A stepper motor's 54 mm stator is built from 107 sheets of this part and one end sheet at the rear, joined into a pack and then honed, round a 34.8 mm rotor with 50 teeth and a 0.1 mm air gap; the field alternates at up to 833 Hz. Each of its eight coils, two phases in turn, needs 3.5 mm beside its pole and 2.9 mm radially, outside 1.2 mm of insulation and play, and the winding needle needs a 1.9 mm way in. From the motor axis, M3 tie screws pass at (±15.5, ±24.3), the outline stays within the 56.4 mm NEMA 23 square, and 9 mm washers at (±24.75, ±24.75) must clear it; 2.14 million sheets a year.

At 833 Hz solid iron would heat up, so the sheet is 0.5 mm M400-50A, stamped in a progressive die.

Eight poles stand 45° apart, which is 6.25 rotor tooth pitches. Each pole is therefore a quarter pitch off the last, and two phases can step the rotor. A pole has six teeth at 7.2°, parted by gaps 1.3 wide and, once the bore is honed, 0.8 deep.

The bore is stamped at 34.9 mm, which leaves 0.05 mm a side for honing to 35 mm. Stamped at 35 mm, it would leave the hone nothing to take and end up larger, and the air gap over 0.1 mm. The end sheet is honed in the same pack, so its designer is asked for the same 34.9 mm.

The pole is 5.6 mm wide. The yoke carries half its flux and would need 2.8 mm; it has 3.2 mm at its narrowest, under the weld grooves. R1 blends each shoe into its pole, where the outer teeth's flux passes.

The corners are scalloped at R5 to clear the washers. Four half-sheared pegs, 1.5 mm across and 0.25 high, lock each sheet into the next. The end sheet is pierced there instead, so that no peg stands out of the pack. Eight edge grooves, 2.6 × 0.3 mm, take the weld seams.

The part in build123d (millimetres):

```python
"""Stator lamination."""

import math
from build123d import *

M3_CLEAR = 3.4
MOTOR = 56.4  # NEMA 23
SCALLOP, SCALLOP_R, LOBE_R = 19.4, 5, 2
SEAM_PITCH, SEAM_W, SEAM_DEPTH = 15.4, 2.6, 0.3  # grooves for the stack's weld seams
SEAM_R = SEAM_W**2 / (8 * SEAM_DEPTH) + SEAM_DEPTH / 2
SHEET = 0.5
LOCK_D, LOCK_H, LOCK_PRESS = 1.5, 0.25, 0.01  # half-sheared pegs, with which the die locks each sheet into the next
BORE_D, POLES, POLE_TEETH, POLE_W = 35, 8, 6, 5.6  # the bore is honed in the welded stack
HONE_STOCK = 0.05  # at each side of the bore, which is stamped smaller by this
SHOE_BACK, YOKE, SLOT_OPENING = 19.4, 24.7, 1.9
SHOE_R = 1  # blends each shoe into its pole, where the flux of the two outer teeth passes
TOOTH_GAP, TOOTH_DEPTH = 1.3, 0.8
TIE_X, TIE_Y = 15.5, 24.3
ROTOR_TEETH = 50
TOOTH_PITCH = 360 / ROTOR_TEETH
LINER_PLAY = 0.05
ON_FACE = (Align.CENTER, Align.CENTER, Align.MIN)


def polar(radius, angle):
    return radius * math.cos(math.radians(angle)), radius * math.sin(math.radians(angle))


def heading(a, b):
    return math.degrees(math.atan2(b[1] - a[1], b[0] - a[0]))


MOTOR_XY = (0, 0)
TIE_HOLES = [(TIE_X, TIE_Y), (-TIE_X, TIE_Y), (-TIE_X, -TIE_Y), (TIE_X, -TIE_Y)]
STATOR_LOCKS = [(y, x) for x, y in TIE_HOLES]


def motor_outline(inset=0):
    """The motor's square, scalloped at the corners for the flange screws."""
    with BuildSketch() as outline:
        Rectangle(MOTOR - 2 * inset, 2 * (SCALLOP - inset))
        Rectangle(2 * (SCALLOP - inset), MOTOR - 2 * inset)
        fillet([v for v in outline.vertices() if abs(abs(v.X) - abs(v.Y)) < 0.01], SCALLOP_R + inset)
        fillet([v for v in outline.vertices() if max(abs(v.X), abs(v.Y)) > MOTOR / 2 - inset - 0.01], LOBE_R - inset)
    return outline.sketch


def slot_corners(inset=0):
    """The winding slot between the pole on +X and the next one, from its throat round."""
    half, lean = 180 / POLES, math.cos(math.pi / POLES)
    side = [(SHOE_BACK + inset, POLE_W / 2 + inset), (YOKE - inset, POLE_W / 2 + inset)]
    other = [polar(math.hypot(*p), 2 * half - heading(MOTOR_XY, p)) for p in reversed(side)]
    return [polar((SHOE_BACK + inset) / lean, half), *side, polar((YOKE - inset) / lean, half), *other]


def slot_outline(inset=0):
    """The slot, rounded where the shoes meet their poles; inside the liner these corners are sharp."""
    corners = slot_corners(inset)
    with BuildSketch() as outline:
        Polygon(corners, align=None)
        if inset <= LINER_PLAY:
            fillet([outline.vertices().sort_by_distance(corner)[0] for corner in (corners[1], corners[-1])], SHOE_R - inset)
    return outline.sketch


def slot_openings(reach):
    """The gaps between the pole shoes, through which the needle winds."""
    with BuildSketch() as openings:
        with PolarLocations(0, POLES, 180 / POLES):
            Rectangle(reach, SLOT_OPENING, align=(Align.MIN, Align.CENTER))
    return openings.sketch


def stator_sketch():
    with BuildSketch() as sheet:
        add(motor_outline())
        with PolarLocations(MOTOR / 2 + SEAM_R - SEAM_DEPTH, 4):
            with GridLocations(0, SEAM_PITCH, 1, 2):
                Circle(SEAM_R, mode=Mode.SUBTRACT)
        with PolarLocations(0, POLES):
            add(slot_outline(), mode=Mode.SUBTRACT)
        Circle(BORE_D / 2 - HONE_STOCK, mode=Mode.SUBTRACT)
        add(slot_openings((SHOE_BACK + YOKE) / 2), mode=Mode.SUBTRACT)
        for pole in range(POLES):
            first = 360 * pole / POLES - TOOTH_PITCH * (POLE_TEETH - 2) / 2
            with PolarLocations(BORE_D / 2 + TOOTH_DEPTH - TOOTH_GAP, POLE_TEETH - 1, first, TOOTH_PITCH * (POLE_TEETH - 1)):
                SlotOverall(2 * TOOTH_GAP, TOOTH_GAP, mode=Mode.SUBTRACT)
        with Locations(TIE_HOLES):
            Circle(M3_CLEAR / 2, mode=Mode.SUBTRACT)
    return sheet.sketch


sketch = stator_sketch()
locks = STATOR_LOCKS

with BuildPart() as sheet:
    extrude(sketch, amount=SHEET)
    with Locations(locks):
        Cylinder(LOCK_D / 2, LOCK_H, align=ON_FACE, mode=Mode.SUBTRACT)
    with Locations([(*xy, SHEET) for xy in locks]):
        Cylinder((LOCK_D + LOCK_PRESS) / 2, LOCK_H, align=ON_FACE)

result = sheet.part
```
